- Second reduction step in a toy car's gearbox. It turns freely on a fixed steel pin, 2 mm across.
- Datum: z = 0 is the car's middle plane, where a mirror-placed twin runs on the same pin, sometimes at another speed. A fixed pillar stands at z = 8.45.
- Driven by a nylon pinion at 11.1 mm centres: 8 teeth, module 0.6, shift +0.4, from z = 0.45 to 3.6. Behind it, from z = 3.6, comes a disc of 7.7 mm radius.
- Drives a nylon gear at 10.2 mm centres: 26 teeth, module 0.6, shift −0.4, from z = 5.2 to 8.0.
- Torque up to 35 mN m, both ways; silicone grease.
- 60,000 a year.

The centre distances settle the teeth: 29 on the wheel and 8 on the pinion. The pinion takes a shift of +0.4 and the wheel −0.4, to match their mates at standard centres. Both mates are nylon, so I mould this gear in acetal.

The wheel ends at z = 3.1, which keeps it 0.5 mm off the disc it overlaps. The pinion carries on to 8.1 and ends in a small cone at 8.4, just short of the pillar. At 35 mN m its teeth carry 35 / 2.4 = 14.6 N. Between tooth root and the 2.12 mm bore there is still 0.8 mm of wall.

The twin may turn at another speed, so only a 5.6 mm hub stands forward to meet it, 0.15 mm from the middle plane. The gate would leave a mark on that side. I put it in a well beside the hub, 0.6 mm below the rubbing face. The tool parts between wheel and pinion.

The model, in build123d:

```python
"""Compound gear."""

import math
from build123d import *

LEAD = 0.3  # height of the cone at the pinion's end
GATE_WELL = 0.6  # a gate on a running face lies so deep
DRAFT = 0.6
FINE = 0.6
PINION = 8
WHEEL = 29
SHIFT = 0.4
SHAFT_BORE = 2.12
GEAR_IN = 0.45
GEAR_OUT = 8.4
HUB_PLAY = 0.15  # from the middle plane to the hub's face


def turned(*points):
    """A solid of revolution about z, from (radius, z) corners."""
    with BuildPart() as part:
        with BuildSketch(Plane.XZ):
            with BuildLine():
                Polyline(*points, close=True)
            make_face()
        revolve(axis=Axis.Z)
    return part.part


def post(d, root, tip, draft=DRAFT):
    """A drafted round boss."""
    return turned((0, root), (d / 2, root), (d / 2 - math.tan(math.radians(draft)) * abs(tip - root), tip), (0, tip))


def teeth(count, module, shift=0.0, addendum=0.9):
    """Outline of an involute gear of 20 degrees with a tooth on +x; each tooth is 0.1 module thin for backlash."""
    angle = math.radians(20)
    pitch = module * count / 2
    base, tip, root = pitch * math.cos(angle), pitch + module * (addendum + shift), pitch - module * (1.25 - shift)
    involute = lambda a: math.tan(a) - a
    half = lambda r: (math.pi / 2 + 2 * shift * math.tan(angle) - 0.1) / count + involute(angle) - involute(math.acos(min(base / r, 1)))
    start, step = max(base, root), 2 * math.pi / count
    flank = (start, (start + tip) / 2, tip)
    with BuildSketch() as outline:
        with BuildLine():
            for k in range(count):
                at = lambda r, a: (r * math.cos(k * step + a), r * math.sin(k * step + a))
                for way in (-1, 1):
                    ThreePointArc(*[at(r, way * half(r)) for r in flank])
                    if root < base:
                        Line(at(root, way * half(root)), at(base, way * half(base)))
                ThreePointArc(at(tip, -half(tip)), at(tip, 0), at(tip, half(tip)))
                ThreePointArc(at(root, half(root)), at(root, step / 2), at(root, step - half(root)))
        make_face()
    return outline.sketch


def pinion_teeth(low, high):
    with BuildPart() as part:
        extrude(Pos(0, 0, low) * teeth(PINION, FINE, SHIFT, 0.85), amount=high - low, dir=(0, 0, 1))
    return part.part


GEAR_HUB = 3.7
WHEEL_FACE, WHEEL_HUB, WHEEL_GATE = 3.1, 5.6, (4.3, 0)  # the gate lies in a well beside the hub's thrust face

with BuildPart() as part:
    extrude(Pos(0, 0, GEAR_IN) * teeth(WHEEL, FINE, -SHIFT, 1), amount=WHEEL_FACE - GEAR_IN, dir=(0, 0, 1))
    add(post(WHEEL_HUB, GEAR_IN, HUB_PLAY))
    with Locations(WHEEL_GATE):
        add(post(2.2, GEAR_IN, HUB_PLAY + GATE_WELL, 10), mode=Mode.SUBTRACT)
    add(pinion_teeth(WHEEL_FACE, GEAR_OUT - LEAD))
    add(post(GEAR_HUB, GEAR_OUT - LEAD, GEAR_OUT, 30))
    Cylinder(SHAFT_BORE / 2, 3 * GEAR_OUT, mode=Mode.SUBTRACT)

result = part.part
```
